- Houses the mains speed controller under a carriage's motor and is the motor's air inlet.
- Datum: its own axis, square to a flat pad on the motor housing.
- Pad: 22 wire and air port on the axis, M4 threads 17 to either side. A rubber bush, pressed in through the housing's roof, lines the port and keeps the wires off its edge; its flange is 25 across.
- Inside: a round board of 51 diameter, and a spark screen, a stiff mesh tube 53.2 outside and 38 long, held by its own squeeze.
- Lid at the far end: 60 diameter, with a spigot 52.9 across and 6 long. Two opposite M3 threads enter the spigot radially, 3 from the lid's face and 25 degrees clockwise from the pad's threads, seen from the pad. The screen starts where the spigot ends.
- A finger trigger passes 45 from the axis; leave room for the finger.
- Sparks outside, 100 V inside; the shell must be earthed through the pad.
- 400 a year.

Screen, board and lid are all round, so the housing is a turned cup. Bare 6061 aluminium carries the earth through the pad.

The 53 bore squeezes the 53.2 screen by 0.2. At 60 outside the wall is 3.5, or 2.5 in the grooves turned round it at the windows' three heights, and 15 mm stays free for the finger. The height is 48: 6 for the lid's spigot, 38 for the screen and 4 for the roof. The roof has the 22 port and two 4.5 holes for screws into the pad.

Air enters through nine windows, three round the wall at each of three heights, cut with a 20 mm slotting cutter. Each is 4.5 high and about 43 long at the bore, some 1,700 mm² in all. The lowest starts 6.75 from the rim, so the spigot doesn't cover it. Three posts, at least 8 wide, remain between the windows.

The model, in build123d:

```python
"""Controller housing. Z runs along its axis from the rim, where the lid goes in, to the pad at 48; the pad's screws lie along Y."""

import math
from collections import namedtuple
from build123d import *

CONTROL_D = 60
CONTROL_BORE = 53
CONTROL_H = 48
CONTROL_ROOF = 4
CONTROL_SLOTS, CONTROL_SLOT_W, CONTROL_WINDOWS = (9, 17.5, 26), 4.5, (-70, 50, 170)
CONTROL_SAW_D, CONTROL_SAW_R, CONTROL_SLOT_SPAN = 20, 35, 74
CONTROL_SCREW_Y = 17
CONTROL_PORT_D = 22
LID_SPIGOT = 6
LID_SCREWS = (65, 245)
X, Y, Z = Vector(1, 0, 0), Vector(0, 1, 0), Vector(0, 0, 1)
COARSE = {2: 0.4, 3: 0.5, 4: 0.7, 5: 0.8, 6: 1, 8: 1.25, 10: 1.5, 12: 1.75}


def polar(r, angle, about=(0, 0)):
    return about[0] + r * math.cos(math.radians(angle)), about[1] + r * math.sin(math.radians(angle))


def radial(angle):
    return Vector(*polar(1, angle), 0)


def at(origin, axis=Z, x=None):
    """A place whose Z is the axis."""
    return Plane(origin, x_dir=x or (Y if abs(Vector(axis).X) > 0.99 else (X - axis * axis.X)), z_dir=axis).location


def outline(points, plane=Plane.XY):
    """A closed outline through points (x, y), or (x, y, radius) at a rounded corner."""
    corners = []
    for before, point, after in zip(points[-1:] + points[:-1], points, points[1:] + points[:1]):
        here = Vector(*point[:2])
        back, on = (Vector(*before[:2]) - here).normalized(), (Vector(*after[:2]) - here).normalized()
        if len(point) < 3 or not point[2]:
            corners.append([here])
            continue
        half = math.radians(back.get_angle(on)) / 2
        reach, rise = point[2] / math.tan(half), point[2] / math.sin(half) - point[2]
        corners.append([here + back * reach, here + (back + on).normalized() * rise, here + on * reach])
    edges = []
    for corner, following in zip(corners, corners[1:] + corners[:1]):
        if len(corner) == 3:
            edges.append(Edge.make_three_point_arc(*corner))
        if (following[0] - corner[-1]).length > 1e-6:
            edges.append(Edge.make_line(corner[-1], following[0]))
    return plane * Face(Wire(edges))


def profile(start, outside, inside=(), edge=0.4):
    """Half section (r, z) of a turned piece. From z = start each row (diameter, z) runs on to its z; two diameters make a cone.
    Corners are chamfered by edge as lead-ins, but for those of narrow grooves."""
    def run(rows):
        points, z = [], start
        for d, end in rows:
            first, last = d if isinstance(d, tuple) else (d, d)
            points += [p for p in ((first / 2, z), (last / 2, end)) if p not in points[-1:]]
            z = end
        return points

    ring = run(outside) + run(inside or [(0, outside[-1][1])])[::-1]
    points = [Vector(*p) for p in ring]
    count = len(points)
    turn = [(points[k] - points[k - 1]).normalized().cross((points[(k + 1) % count] - points[k]).normalized()).Z for k in range(count)]
    result = []
    for k, here in enumerate(points):
        back, on = points[k - 1] - here, points[(k + 1) % count] - here
        groove = any(turn[(k + s) % count] < -0.99 > turn[(k + 2 * s) % count] and turn[(k + 2 * s) % count] < -0.99
                     and abs(points[(k + s) % count].Y - points[(k + 2 * s) % count].Y) < 3 for s in (-1, 1))
        size = math.floor(min(edge, 0.4 * back.length, 0.4 * on.length) * 10 + 1e-6) / 10
        if turn[k] > 0.99 and here.X > 0 and size >= 0.2 and not groove:
            result += [tuple(here + way.normalized() * size)[:2] for way in (back, on)]
        elif abs(turn[k]) > 1e-9:
            result.append(ring[k])
    return result


def half_section(points):
    return outline(points, Plane.XZ)


def arc_slot(radius, start, end, width, about=(0, 0), plane=Plane.XY):
    with BuildSketch(plane) as slot:
        SlotArc(Edge.make_three_point_arc(*(polar(radius, a, about) for a in (start, (start + end) / 2, end))), width)
    return slot.sketch


Bore = namedtuple("Bore", "kind at along d depth pitch sink", defaults=(None, 0))


def thread_pitch(hole):
    return hole.pitch or COARSE[hole.d]


def pilot(hole):
    """Diameter and depth of the drill that goes first."""
    if hole.kind == "tap":
        return round(hole.d - thread_pitch(hole) + 0.01, 1), hole.depth + 2.2 * thread_pitch(hole)
    return (round(hole.d - (0.2 if hole.d < 13 else 0.5), 1), hole.depth + 0.6) if hole.kind == "ream" else (hole.d, hole.depth)


def flat_bottomed(hole):
    return hole.kind in ("flat", "bore") or hole.kind == "tap" and hole.d > 14


def holes(bores):
    """Cuts these holes from the part that is being built."""
    for hole in bores:
        d, depth = pilot(hole)
        point = 0 if flat_bottomed(hole) else d / 2 / math.tan(math.radians(59))
        sink = hole.sink or (hole.d + 0.8) * (hole.kind in ("ream", "bore"))
        mouth = [(sink / 2, 0), (hole.d / 2, (sink - hole.d) / 2)] if sink > hole.d else [(hole.d / 2, 0)]
        floor = [(d / 2, hole.depth), (d / 2, depth)] if depth > hole.depth else []
        with Locations(at(hole.at, Vector(hole.along).normalized())):
            add(Solid.revolve(half_section([(0, 0), *mouth, (hole.d / 2, hole.depth), *floor, (0, depth + point)]), 360, Axis.Z), mode=Mode.SUBTRACT)


CONTROL_RIBS = [row for z in CONTROL_SLOTS for row in ((CONTROL_D, z - CONTROL_SLOT_W / 2), (CONTROL_D - 2, z + CONTROL_SLOT_W / 2))]
CONTROL_HOUSING = profile(0, [*CONTROL_RIBS, (CONTROL_D, CONTROL_H)], [(CONTROL_BORE, CONTROL_H - CONTROL_ROOF), (CONTROL_PORT_D, CONTROL_H)], edge=0.8)
CONTROL_HOLES = [*[Bore("drill", (0, y, CONTROL_H), -Z, 4.5, 5) for y in (-CONTROL_SCREW_Y, CONTROL_SCREW_Y)],
                 *[Bore("drill", radial(a) * CONTROL_D / 2 + Z * LID_SPIGOT / 2, -radial(a), 3.4, 5) for a in LID_SCREWS]]

with BuildPart() as housing:
    revolve(half_section(CONTROL_HOUSING), Axis.Z)
    for middle in CONTROL_WINDOWS:
        for z in CONTROL_SLOTS:
            window = arc_slot(CONTROL_SAW_R, middle - CONTROL_SLOT_SPAN / 2, middle + CONTROL_SLOT_SPAN / 2, CONTROL_SAW_D, plane=Plane.XY.offset(z))
            extrude(window, CONTROL_SLOT_W / 2, both=True, mode=Mode.SUBTRACT)
    holes(CONTROL_HOLES)

result = housing.part
```
